A robot's elbow is driven by a toothed belt onto the hollow input shaft of its reducer. Wanted: the pulley on that shaft, 400 a year.

- Belt: HTD 5M, 9 mm wide. Its middle runs 5.5 mm outward of the shaft's end face.
- The motor's pulley has 30 teeth and rims on both sides. The ratio is 1:1.
- Shaft end: 34 mm across, and it can enter the pulley by 2 mm; six M3 threads on a 27.5 mm circle; bore 21 mm.
- The belt is slid on from the outer end when the pulley is already in place, so nothing may stand in its way.
- Drive torque 1.33 N m at most, up to 6,000 rpm.
- It runs dry and should outlast several belts.

With 30 teeth the pitch diameter is 47.7 mm, and the belt pulls with 1.33 / 0.0239 = 56 N. Strength is no issue; wear and low inertia are. So the pulley is 6061, turned, with its grooves milled, and hard anodised.

It has no rims. The motor's pulley guides the belt, and a plain end lets the belt slide on. The teeth run the full 13 mm, with tips at 46.6 mm.

A 34 mm recess, 2 mm deep, centres the pulley on the shaft. At the outer end another recess of 34 mm, 3 mm deep, takes the M3 heads flush. Between them stands a web 8 mm thick with six 3.4 mm holes and the shaft's 21 mm bore. Under the grooves 4.1 mm of metal is left outside the recesses.

The model, in FreeCAD:

```python
"""Pulley of the elbow, J3. The shaft's end face lies at z = 0, and outward is -z."""

import math
import FreeCAD as App
import Part
from FreeCAD import Vector

CLEARANCE = 3.4  # M3
bore, end, end_pcd = 21, 34, 27.5
HEAD_ROOM = 3
pitch, land, root, flank, tip, depth = 5, 0.57, 1.65, math.radians(6), 0.48, 2.2
pilot, length = 2, 11
teeth = 30
lead = 0.3
Z = Vector(0, 0, 1)


def turned(profile):
    """A solid of revolution about z, from (radius, z) corners."""
    points = [Vector(r, 0, z) for r, z in profile]
    return Part.Face(Part.makePolygon(points + points[:1])).revolve(Vector(), Z, 360)


def toothed():
    """A pulley's outline, with a groove on the x axis."""
    tips = round(teeth * pitch / math.pi - 2 * land, 2) / 2
    middle = tips - depth + root
    along = Vector(math.cos(flank), math.sin(flank), 0)
    normal = Vector(-math.sin(flank), math.cos(flank), 0)

    # The tip's rounding touches the flank and the outer circle
    offset = root + tip - middle * math.sin(flank)
    centre = normal * offset + along * math.sqrt((tips - tip) ** 2 - offset ** 2)
    outward = centre * (1 / centre.Length)
    between = normal * -1 + outward
    low = Vector(middle, 0, 0) + normal * root
    high = centre - normal * tip
    bend = centre + between * (tip / between.Length)
    top = outward * tips

    def other(p):
        return Vector(p.x, -p.y, 0)

    half = math.pi / teeth
    next_top = 2 * half - math.atan2(top.y, top.x)
    groove = [
        Part.Arc(other(top), other(bend), other(high)).toShape(),
        Part.LineSegment(other(high), other(low)).toShape(),
        Part.Arc(other(low), Vector(middle - root, 0, 0), low).toShape(),
        Part.LineSegment(low, high).toShape(),
        Part.Arc(high, bend, top).toShape(),
        Part.Arc(
            top,
            Vector(tips * math.cos(half), tips * math.sin(half), 0),
            Vector(tips * math.cos(next_top), tips * math.sin(next_top), 0),
        ).toShape(),
    ]
    return Part.Wire([edge.rotated(Vector(), Z, 360 * k / teeth) for k in range(teeth) for edge in groove])


outline = toothed()
outline.translate(Vector(0, 0, -length))
pulley = Part.Face(outline).extrude(Vector(0, 0, length + pilot))

web = length - HEAD_ROOM
inside = turned([
    (0, -length),
    (end / 2 + lead, -length),
    (end / 2, -length + lead),
    (end / 2, -web),
    (bore / 2 + lead, -web),
    (bore / 2, -web + lead),
    (bore / 2, -lead),
    (bore / 2 + lead, 0),
    (end / 2, 0),
    (end / 2, pilot - lead),
    (end / 2 + lead, pilot),
    (0, pilot),
])
pulley = pulley.cut(inside)

above = 0.2
hole = Part.makeCylinder(CLEARANCE / 2, web + 2 * above, Vector(end_pcd / 2, 0, -web - above))
result = pulley.cut([hole.rotated(Vector(), Z, 60 * k) for k in range(6)])
Part.show(result)
```
